In a micro servo's gear train, a brass wheel and this pinion form one gear that spins loose on a steel shaft. Take heights from the pinion's lower end, which runs on a hardened washer.
- Shaft: 1.28 mm, hardened, greased; up to 1,300 rpm.
- The brass wheel, 0.9 mm thick, is pressed on at z 1.45 to 2.35 and passes 20 mN m at stall. The press must not close the running bore.
- It drives a 31-tooth wheel, module 0.3, 20 degrees, no profile shift, tip 9.94 mm, at 6 mm centres and z 2.65 to 4.05. Ratio 31:8.
- A 9.66 mm gear turns on that same parallel axis at z 0.25 to 1.15 and must be cleared.
- The next part on the shaft starts at z 4.35.
- No reamer is available for the bore.

Bronze runs well on hardened steel, so the pinion needs no bush. It is turned and drilled from bar, then hobbed with 8 teeth of module 0.3. A shift of +0.54 avoids undercut, which at 8 teeth needs about 0.53.

Three diameters share the 4.35 mm length. The foot is plain, 1.95 mm across: full teeth of 3.26 mm would run into the neighbouring gear, which leaves a radius of only 1.17. Above it the teeth are turned down to 2.7 mm. The wheel pushes up over these stubs, helped by a 0.15 mm lead, against the ends of the full teeth. Because it drives and grips on tooth flanks, the press doesn't squeeze the hub round the bore.

The bore is 1.3 mm, for 0.02 of play. A second drill brings it to H9, and every piece is gauged, since a drill may cut wide.

The model, in FreeCAD:

```python
"""Pinion 2."""

import math
import FreeCAD as App
import Part
from FreeCAD import Vector


def tan(angle):
    return math.tan(math.radians(angle))


def sin(angle):
    return math.sin(math.radians(angle))


def cos(angle):
    return math.cos(math.radians(angle))


STAGE_3 = dict(module=0.3, pinion=8, wheel=31, shifts=(0.54, 0), tips=(3.26, 9.94), backlash=0.03)
PRESSURE_ANGLE = 20
PINION_ROOT_ROUND = 0.15


def pinion_of(stage):
    return dict(module=stage["module"], teeth=stage["pinion"], shift=stage["shifts"][0], tip=stage["tips"][0], thinning=0, rounding=PINION_ROOT_ROUND)


COVER_H = 5.5
MIDDLE_H = 11
UPPER_SEAM = COVER_H + MIDDLE_H
DECK_SINK = 0.8
DECK_TOP = UPPER_SEAM - DECK_SINK
SHAFT_BORE = 1.3
THRUST_PAD_H = 0.25
WHEEL_1_T = 0.9
WHEEL_2_T = 0.9
WHEEL_3_T = 1.4
WHEEL_GAP = 0.3
STUB_2_D = 2.7
STUB_LEAD = 0.15
PINION_FOOT_D = 1.95
GEAR_1_Z = DECK_TOP + THRUST_PAD_H
WHEEL_2_Z = GEAR_1_Z + WHEEL_1_T + WHEEL_GAP
GEAR_2_Z = DECK_TOP  # the pinion's lower end, on its hardened washer
FOOT_2_L, PINION_2_L = WHEEL_2_Z - GEAR_2_Z, WHEEL_3_T + 2 * WHEEL_GAP


def polar(radius, angle):
    return Vector(radius * cos(angle), radius * sin(angle), 0)


def flank(gear, radius, side, tooth):
    """The point of a tooth's flank at that radius: an involute, and radial below the base circle."""
    pitch_r = gear["module"] * gear["teeth"] / 2
    thickness = gear["module"] * (math.pi / 2 + 2 * gear["shift"] * tan(PRESSURE_ANGLE)) - gear["thinning"]
    at_pitch, here = (math.acos(min(pitch_r * cos(PRESSURE_ANGLE) / r, 1)) for r in (pitch_r, radius))
    half = thickness / (2 * pitch_r) + math.tan(at_pitch) - at_pitch - math.tan(here) + here
    return polar(radius, tooth * 360 / gear["teeth"] + side * math.degrees(half))


def toothed(gear):
    """A gear's outline, with a tooth on +X and rounded roots."""
    module, teeth, tip_r = gear["module"], gear["teeth"], gear["tip"] / 2
    root_r = module * (teeth / 2 - 1.25 + gear["shift"])
    round_r = root_r + module * gear["rounding"]
    start_r = max(module * teeth / 2 * cos(PRESSURE_ANGLE), round_r)
    radii = [start_r + (tip_r - start_r) * share for share in (0, 0.1, 0.3, 0.65, 1)]
    edges = []
    for tooth in range(teeth):
        for side in (-1, 1):
            points = [flank(gear, radius, side, tooth) for radius in radii]
            edges.append(Part.Arc(*points[:3]).toShape())
            edges.append(Part.Arc(*points[2:]).toShape())
            if start_r > round_r:
                edges.append(Part.LineSegment(flank(gear, round_r, side, tooth), points[0]).toShape())
        edges.append(Part.Arc(flank(gear, tip_r, -1, tooth), polar(tip_r, tooth * 360 / teeth), flank(gear, tip_r, 1, tooth)).toShape())
        edges.append(Part.Arc(flank(gear, round_r, 1, tooth), polar(root_r, (tooth + 0.5) * 360 / teeth), flank(gear, round_r, -1, tooth + 1)).toShape())
    return Part.Face(Part.Wire(Part.sortEdges(edges)[0]))


stage = STAGE_3
foot_length = FOOT_2_L
stub = STUB_2_D
stub_length = WHEEL_2_T
length = PINION_2_L
hole = SHAFT_BORE

gear, shoulder = pinion_of(stage), foot_length + stub_length
part = toothed(gear).extrude(Vector(0, 0, shoulder + length))

profile = Part.Face(Part.makePolygon([
    Vector(PINION_FOOT_D / 2, 0, 0),
    Vector(gear["tip"], 0, 0),
    Vector(gear["tip"], 0, shoulder),
    Vector(stub / 2, 0, shoulder),
    Vector(stub / 2, 0, foot_length + STUB_LEAD),
    Vector(stub / 2 - STUB_LEAD, 0, foot_length),
    Vector(PINION_FOOT_D / 2, 0, foot_length),
    Vector(PINION_FOOT_D / 2, 0, 0),
]))
# start the turned faces in a tooth gap, so that their seam splits no tooth
profile.rotate(Vector(0, 0, 0), Vector(0, 0, 1), 180 / gear["teeth"])
part = part.cut(profile.revolve(Vector(0, 0, 0), Vector(0, 0, 1), 360))
part = part.cut(Part.makeCylinder(hole / 2, shoulder + length))

result = part
Part.show(result)
```
